- Closes the left side of a drone's electronics bay and carries its sockets. Dry use; 100 a year.
- Datum: bay centre on the floor; x outward, y noseward, z up. Deck at z = 43.
- Posts, 6.35 mm: (89.2, ±9) and corners (52.1, ±42.1). The deck must clamp these, not the wall. A 6 × 1.5 O-ring on each outer post presses the wall down.
- Adjoining walls, 2 mm thick, end 5 mm from the corner posts' centres, at radius 96.5 to 98.5 round rotor axes (120, ±110). Blades sweep radius 89.
- Three 2.3 mm leads pass 9 mm beside each corner post, at floor and deck.
- Antenna jack, 6.35 mm barrel, 8 mm hexagon flange: (99.5, 0, 36), leaning out 20°.
- Receiver antenna, 6 mm boot, upright at (107.5, 9), from z = 14.
- Both antennas' leads, 1.3 and 1 mm, enter the bay near (92, 0, 23).
- USB socket 12 × 4.2 × 9.6, facing out at z = 14. Its 2.4 mm lead ends in a larger plug.

One printed PA12 piece combines wall, sleeves, shelf and clips, which would otherwise be several parts. At 100 a year it needs no mould.

- The wall is 2 mm thick and 42.7 mm high, 0.3 mm short of the deck, so the posts take the clamp. A recess squeezes each O-ring to 1.2 mm.
- Sleeves of 6.9 mm bore slide over the posts. At the corners they are C-shaped, with forks that hold the next wall's end with 0.3 mm play each side. They are cut back to 93.5 mm radius, clear of the blades.
- Notches 8.4 mm wide pass the motor leads.
- The antenna shelf is 2.5 mm thick on two ribs. Its slot opens outward for the jack, and keys below stop the hexagon turning.
- Two slit clips of 5.4 mm bore grip the 6 mm boot.
- The USB pocket has a 2 mm back wall against the push. A 2.8 mm slot from the foot lets the lead in with its plug already on.

CAD program (build123d, mm):

```python
"""Left wall: side = -1. What stands under side > 0 is only for the right wall, which holds a buzzer."""

from math import cos, radians, sin
from build123d import *

AXIS_X, AXIS_Y = 120, 110
LEG_H = 39
RING_T = 4
PLATE_T = 3
SPACER_H, CAGE_POST_H = 12, 35
LOWER_Z = LEG_H + RING_T  # face of the lower motors
GUARD_Z = LOWER_Z + CAGE_POST_H
UPPER_Z = GUARD_Z + PLATE_T + CAGE_POST_H  # face of the upper motors
FLOOR_Z = LOWER_Z + SPACER_H
BAY_Z = FLOOR_Z + PLATE_T
DECK_Z = UPPER_Z - SPACER_H - PLATE_T
BAY_H = DECK_Z - BAY_Z
ROOT_ANGLE = 45
ROOT_R = 96
STAY_R = 92.7
STAY_ANGLE = 25.6
ROOT_X, ROOT_Y = AXIS_X - ROOT_R * cos(radians(ROOT_ANGLE)), AXIS_Y - ROOT_R * sin(radians(ROOT_ANGLE))
SIDE_X = AXIS_X - STAY_R * cos(radians(ROOT_ANGLE + STAY_ANGLE))
END_Y = AXIS_Y - STAY_R * sin(radians(ROOT_ANGLE - STAY_ANGLE))
SIDE_POST_Y, END_POST_X = 9, 15.5
WALL_R, WALL_T, WALL_X, WALL_Y = 96.5, 2, 93, 83
WALL_H = BAY_H - 0.3  # the deck clamps on the posts, never on the nylon
O_RING_GAP = 1.2
SLEEVE_BORE, SLEEVE_D, CUP_D, CUP_R = 6.9, 9.6, 9.4, 93.5
FORK_L, FORK_T, FORK_PLAY = 9, 1.3, 0.3
LEAD_ASIDE = 9
NOTCH_W, NOTCH_H = 8.4, 3.8
SMA_X, SMA_Z, SMA_TILT, SHELF_T, SMA_FLATS, SMA_FLANGE = 99.5, 94, 20, 2.5, 8, 2
RIB_Y, RIB_T, RIB_X = 5.5, 2.6, 103.5
DIPOLE_X = 107.5
DIPOLE_Y = -9
DIPOLE_Z = 72
BOOT_D = 6
CLIP_H, CLIP_PITCH, CLIP_T, CLIP_GRIP, CLIP_SLIT = 5, 14, 1.5, 0.6, 1.6
PIGTAIL_Z, USB_Z, USB_SIZE, USB_SLOT = 81.5, 72, (12, 4.2, 9.6), 2.8
BUZZER_AT, BUZZER_D, BUZZER_H = (105, 1, 48), 12, 9.5
BOTTOM = (Align.CENTER, Align.CENTER, Align.MIN)
TOP = (Align.CENTER, Align.CENTER, Align.MAX)
OUTWARD = (Align.MIN, Align.CENTER)
QUADRANTS = ((-1, -1), (1, -1), (1, 1), (-1, 1))


def four(x, y):
    return [(i * x, j * y) for i, j in QUADRANTS]


def corners(sketch, where=lambda x, y: True):
    """The vertices of a sketch at which its outline kinks."""
    ends = [(edge @ t, edge % t) for edge in sketch.edges() for t in (0, 1)]
    found = []
    for vertex in sketch.vertices():
        ways = [way for point, way in ends if (point - Vector(vertex)).length < 1e-4]
        if len(ways) == 2 and abs(ways[0].dot(ways[1])) < 0.9999 and where(vertex.X, vertex.Y):
            found.append(vertex)
    return found


ROTOR_CENTRES = four(AXIS_X, AXIS_Y)
ROOT_POSTS = four(ROOT_X, ROOT_Y)
WALL_POSTS = four(SIDE_X, SIDE_POST_Y) + four(END_POST_X, END_Y)
SMA_SEAT = Pos(SMA_X, 0, SMA_Z) * Rot(0, SMA_TILT, 0)


def wall_plan(root_room, *share):
    """The part of the body's wall that lies within the outline share; it leaves the diameter root_room free round each root post."""
    with BuildSketch() as room:
        Rectangle(2 * (WALL_X - WALL_T), 2 * (WALL_Y - WALL_T))
        with Locations(ROTOR_CENTRES):
            Circle(WALL_R + WALL_T, mode=Mode.SUBTRACT)
        fillet(corners(room), 3 - WALL_T)
    with BuildSketch() as plan:
        Rectangle(2 * WALL_X, 2 * WALL_Y)
        with Locations(ROTOR_CENTRES):
            Circle(WALL_R, mode=Mode.SUBTRACT)
        fillet(corners(plan), 3)
        add(room.sketch, mode=Mode.SUBTRACT)
        with Locations(WALL_POSTS):
            Circle(SLEEVE_D / 2)
            Circle(SLEEVE_BORE / 2, mode=Mode.SUBTRACT)
        with Locations(ROOT_POSTS):
            Circle(root_room / 2, mode=Mode.SUBTRACT)
        Polygon(*share, align=None, mode=Mode.INTERSECT)
    return plan.sketch


def root_cups():
    """A side wall's two C-shaped sleeves on the root posts, each with a fork that holds the end of the next wall."""
    inner, outer = WALL_R - FORK_PLAY, WALL_R + WALL_T + FORK_PLAY
    with BuildSketch() as cups:
        with Locations((AXIS_X, AXIS_Y)):
            Circle(outer + FORK_T)
            Circle(outer, mode=Mode.SUBTRACT)
            Circle(inner)
            Circle(inner - FORK_T, mode=Mode.SUBTRACT)
        with Locations(Pos(ROOT_X, ROOT_Y) * Rot(0, 0, ROOT_ANGLE)):
            Rectangle(CUP_D, FORK_L, align=(Align.CENTER, Align.MIN), mode=Mode.INTERSECT)
            Circle(CUP_D / 2)
            Circle(SLEEVE_BORE / 2, mode=Mode.SUBTRACT)
        with Locations((AXIS_X, AXIS_Y)):
            Circle(CUP_R, mode=Mode.SUBTRACT)  # room for the blade tips
        mirror(about=Plane.XZ)
    return cups.sketch


side = -1

split_x = AXIS_X - AXIS_Y
with BuildSketch(SMA_SEAT) as shelf:
    with Locations((-1.5, 0)):
        RectangleRounded(13, 2 * (RIB_Y + RIB_T), 1)
    with Locations((4, 0)):
        SlotCenterToCenter(8, 6.5, mode=Mode.SUBTRACT)  # for the SMA jack's 1/4-36 barrel
with BuildSketch(SMA_SEAT * Pos(-1.5, 0, -SHELF_T)) as keys:  # they keep the jack's flange from turning
    Rectangle(11, 2 * RIB_Y + RIB_T)
    Rectangle(11, SMA_FLATS + 0.4, mode=Mode.SUBTRACT)
top_in, top_out = [(SMA_SEAT * Pos(x, 0, -0.5)).position for x in (-7.2, 4.5)]
with BuildPart() as wall:
    extrude(wall_plan(SLEEVE_BORE + 1, (split_x, 0), (AXIS_X, -AXIS_Y), (AXIS_X, AXIS_Y)), amount=WALL_H)
    extrude(root_cups(), amount=WALL_H, dir=(0, 0, 1))
    for j in (-1, 1):  # ways for the motor leads, at the bottom and at the top
        with Locations(Pos(ROOT_X, j * ROOT_Y) * Rot(0, 0, j * ROOT_ANGLE)):
            with Locations((0, -j * LEAD_ASIDE, 0), (0, -j * LEAD_ASIDE, BAY_H)):
                Box(10, NOTCH_W, 2 * NOTCH_H, mode=Mode.SUBTRACT)
    with Locations((0, 0, -BAY_Z)):
        for y in (RIB_Y + RIB_T, -RIB_Y):
            with BuildSketch(Plane.XZ.offset(-y)):
                Polygon((top_in.X, 0), (RIB_X, 0), (top_out.X, top_out.Z - BAY_Z), (top_in.X, top_in.Z - BAY_Z), align=None)
            extrude(amount=RIB_T)
    extrude(Pos(0, 0, -BAY_Z) * shelf.sketch, amount=-SHELF_T)
    extrude(Pos(0, 0, -BAY_Z) * keys.sketch, amount=-SMA_FLANGE)
    with Locations((SIDE_X, -SIDE_POST_Y, BAY_H), (SIDE_X, SIDE_POST_Y, BAY_H)):
        CounterBoreHole(SLEEVE_BORE / 2, SLEEVE_D / 2 + 0.2, O_RING_GAP)
    with Locations([(DIPOLE_X, side * DIPOLE_Y, DIPOLE_Z - BAY_Z + rise) for rise in (0, CLIP_PITCH)]):
        Cylinder((BOOT_D - CLIP_GRIP) / 2 + CLIP_T, CLIP_H, align=BOTTOM)
        with Locations((RIB_X - DIPOLE_X, -side * (DIPOLE_Y + RIB_Y + RIB_T / 2), 0)):
            Box(5, RIB_T, CLIP_H, align=BOTTOM)
        Cylinder((BOOT_D - CLIP_GRIP) / 2, CLIP_H, align=BOTTOM, mode=Mode.SUBTRACT)
        Box(BOOT_D, CLIP_SLIT, CLIP_H, align=(*OUTWARD, Align.MIN), mode=Mode.SUBTRACT)  # lets the dipole's lead pass
    with Locations(Pos(WALL_X, 0, PIGTAIL_Z - BAY_Z) * Rot(0, 90, 0)):
        Cylinder(3, 2 * WALL_T + 1, mode=Mode.SUBTRACT)  # for the two aerial leads
    with Locations((RIB_X - 3.5, side * -(RIB_Y + RIB_T / 2), PIGTAIL_Z - BAY_Z)):
        Box(9, RIB_T + 0.2, 4, mode=Mode.SUBTRACT)
    with Locations((WALL_X, 0, USB_Z + 0.2 - BAY_Z)):
        if side < 0:  # the USB socket's pocket has a back wall, which bears the push on the plug
            Box(USB_SIZE[0] + 1.5, SLEEVE_D, USB_SIZE[2] + 3, align=(Align.MAX, Align.CENTER, Align.CENTER))
            with Locations(Rot(0, 90, 0)):
                Cylinder(1.6, 2 * USB_SIZE[0] + 4, mode=Mode.SUBTRACT)
            # The socket's lead has a USB-C plug moulded on, so it is laid in through a slot from the wall's foot
            Box(2 * USB_SIZE[0] + 4, USB_SLOT, BAY_H, align=TOP, mode=Mode.SUBTRACT)
        Box(2 * USB_SIZE[0] - 1, USB_SIZE[1] + 0.4, USB_SIZE[2] + 0.4, mode=Mode.SUBTRACT)  # for the USB socket, or on the right wall for the buzzer's lead
    if side > 0:
        x, y, z = BUZZER_AT
        with Locations((x - 3, y, z - BAY_Z)):
            Box(3, 2 * (RIB_Y + RIB_T), BAY_Z - z + 5, align=(Align.MIN, Align.CENTER, Align.MIN))
            with Locations(Rot(0, 90, 0)):
                Cylinder(BUZZER_D / 2 + 1.5, 7, align=BOTTOM)
                Hole(2)
                with Locations((0, 0, 3)):
                    Cylinder(BUZZER_D / 2 + 0.2, BUZZER_H, align=BOTTOM, mode=Mode.SUBTRACT)

result = wall.part
```
